A loaded sling seat pulls its two side tubes toward each other. Your part holds them apart; there are two in each lounger, so 40,000 a year.

Datum is the side tubes' common level. They are 25 mm round aluminium, axes 508 mm apart. Against the inner side of each lies a rail, 18 mm wide, which reaches 7 mm below the datum. The empty mesh is 19.5 mm above it and sags about 51 mm under the 1,600 N seat test. It must not strike your part.

Loungers nest in a stack, so nothing may hang lower than 66 mm below the datum. Allow for an inward pull of about 400 N at mesh height, an estimate. The frame is welded, stands outdoors and is hosed daily.

Between the sagging mesh and the stacking limit there is room for a slim bar, if it runs low. I take 20 x 3 mm 6061 tube and bow it so that its axis lies 50 mm below the side tubes. Its top is then 59.5 mm under the empty mesh and its belly 60 mm below the datum.

The bow costs bending: 400 x 69.5 = 28 N m, or about 58 MPa at the drain hole in the middle. The alloy carries that.

The ends rise at 75 degrees, steep enough to pass beside the rails and meet the tubes from below. They are coped to 12.5 mm radius for a weld all round. Both bends have a 40 mm radius, two diameters, and are made in soft T4; ageing follows with the frame. A 3 mm vent near each end lets gas out during welding, and a 4 mm hole at the bottom drains the tube.

CAD program (CadQuery, mm):

```python
"""Seat spreader, drawn lying flat: Y is up in the lounger, and Y = 0 is the level of the side tubes' axes."""

from math import cos, radians, sin, tan
import cadquery as cq

SIDES = (-1, 1)
WALL = 3  # side tubes and spreaders
VENT = 3
DRAIN = 4
TUBE_D = 25
TUBE_X = 254
SPREADER_D, SPREADER_BEND = 20, 40
SEAT_SPREADER_DROP, SEAT_SPREADER_ANGLE, SEAT_SPREADER_VENT = 50, 75, 19

COS, SIN = cos(radians(SEAT_SPREADER_ANGLE)), sin(radians(SEAT_SPREADER_ANGLE))
SEAT_SPREADER_CORNER = TUBE_X - SEAT_SPREADER_DROP / tan(radians(SEAT_SPREADER_ANGLE))
SETBACK = SPREADER_BEND * tan(radians(SEAT_SPREADER_ANGLE / 2))  # from a corner to the ends of its bend

# ends of the bends, on the legs and on the bar
LEG_X, LEG_Y = SEAT_SPREADER_CORNER + SETBACK * COS, -SEAT_SPREADER_DROP + SETBACK * SIN
BAR_X = SEAT_SPREADER_CORNER - SETBACK

SEAT_SPREADER_PATH = (
    cq.Workplane("XY")
    .moveTo(-TUBE_X, 0)
    .lineTo(-LEG_X, LEG_Y)
    .tangentArcPoint((-BAR_X, -SEAT_SPREADER_DROP), relative=False)
    .lineTo(BAR_X, -SEAT_SPREADER_DROP)
    .tangentArcPoint((LEG_X, LEG_Y), relative=False)
    .lineTo(TUBE_X, 0)
    .wire()
)
SEAT_SPREADER_VENTS = [(s * (TUBE_X - SEAT_SPREADER_VENT * COS), -SEAT_SPREADER_VENT * SIN) for s in SIDES]

spreader = (
    cq.Workplane(cq.Plane(origin=(-TUBE_X, 0, 0), xDir=(0, 0, 1), normal=(COS, -SIN, 0)))
    .circle(SPREADER_D / 2)
    .circle(SPREADER_D / 2 - WALL)
    .sweep(SEAT_SPREADER_PATH)
)

# copes for the side tubes
copes = (
    cq.Workplane("XY")
    .pushPoints([(s * TUBE_X, 0) for s in SIDES])
    .circle(TUBE_D / 2)
    .extrude(SPREADER_D, both=True)
)
vents = cq.Workplane("XY").pushPoints(SEAT_SPREADER_VENTS).circle(VENT / 2).extrude(SPREADER_D)
drain = cq.Workplane("XZ", origin=(0, -SEAT_SPREADER_DROP, 0)).circle(DRAIN / 2).extrude(SPREADER_D)

result = spreader.cut(copes).cut(vents).cut(drain)
```
